Body of a sealed, sand-filled 12 kV fuse link, 25 mm diameter x 355 mm; 20,000 a year.

- It holds the sand and the arc's pressure when the link breaks 50 kA. Nothing may escape.
- From each end of the link, a ferrule (floor 0.5 mm, bore 24 mm) reaches to 25 mm. Inside it a pressed-on cap (floor 0.5 mm, bore 23.06 ±0.03 mm, inside corner radius 1 mm) reaches to 14.5 mm.
- Epoxy seals the ferrule's mouth and needs a 0.2 mm gap.
- A dish in the cap's floor, 14.7 mm across, enters the tube by 1.2 mm.
- A 2.4 mm wire coil runs along the axis, at least 3 mm from the wall.
- A hand may pull the middle with 60 N while clips hold the ferrules, 330 mm between centres.
- Indoors, with dust and condensation; surface discharge must leave no conducting track.
- We mould plastics and fire ceramics; fired ware we grind but cannot saw.

Arc heat inside and surface discharge outside both call for a material that cannot char, so the tube is porcelain: extruded, glazed and fired, with its ends and fitting diameters ground.

- **Length:** 353 mm, which is 355 less four cup floors of 0.5 mm. Fired tubes cannot be sawn, so they are gauged before grinding, and many will be rejected for length.
- **Bore:** 16 mm, which leaves 6.8 mm of sand round the coil. A fired bore varies by some 3%, here 0.48 mm, so the tightest still has about 0.4 mm a side round the cap's dish. A 15 mm bore would have only about 0.15 mm a side before that variation, and tight ones would foul the dish and hold the cap off the tube's end.
- **Body:** 24.5 mm outside, just under the ferrules, with a 4.25 mm wall. A 60 N pull at the middle gives 60 x 330 / 4 / 1,181 mm³ = 4.2 MPa. The arc's pressure has to be proved by a breaking test.
- **Cap seats:** 23.11 mm, so the cap is 0.05 mm tight, more than its 0.03 mm tolerance. A tapered nose, 1.2 mm deep and 2.5 mm long, leads the cap on and clears its inside corner.
- **Sealing lands:** 23.6 mm, which leaves the epoxy its 0.2 mm gap. They run 2 mm past the ferrule's mouth.

CAD program (CadQuery, mm):

```python
"""Long tube, along z with its middle at the origin; its ends lie 1 mm inside the link's."""

import cadquery as cq

LONG_LINK_L = 355
LINK_D = 25
FERRULE_T = 0.5
TUBE_D, LAND_D, LAND_L = 24.5, 23.6, 26
BORE_D, NOSE_DROP, NOSE_L = 16, 1.2, 2.5  # the bore clears the cap's dish even when fired 3% tight
CAP_PRESS, FERRULE_PRESS = 0.05, 0.06  # the cap swells on the porcelain, so the ferrule meets their sum
CAP_L = 14
CAP_T = 0.5
CAP_D = LINK_D - 2 * FERRULE_T + FERRULE_PRESS
SEAT_D = CAP_D - 2 * CAP_T + CAP_PRESS


def tube_length(link):
    return link - 2 * (FERRULE_T + CAP_T)


link = LONG_LINK_L
stock = 0

length = tube_length(link)
seat_r = SEAT_D / 2 + stock
end_z = length / 2 + stock
nose_r = seat_r - (NOSE_DROP + stock / 2)  # leads the cap on and clears its corner
nose_z = end_z - (NOSE_L + stock)

tube = (
    cq.Workplane("XZ")
    .polyline([
        (0, -end_z),
        (nose_r, -end_z),
        (seat_r, -nose_z),
        (seat_r, nose_z),
        (nose_r, end_z),
        (0, end_z),
    ])
    .close()
    .revolve(360, (0, 0, 0), (0, 1, 0))  # for the inner cap
    .union(cq.Workplane("XY").cylinder(length - 2 * CAP_L, LAND_D / 2 + stock))  # for the epoxy in the ferrule's mouth
    .union(cq.Workplane("XY").cylinder(length - 2 * LAND_L, TUBE_D / 2))
    .faces(">Z")
    .workplane(origin=(0, 0, 0))
    .hole(BORE_D)
)

result = tube
```
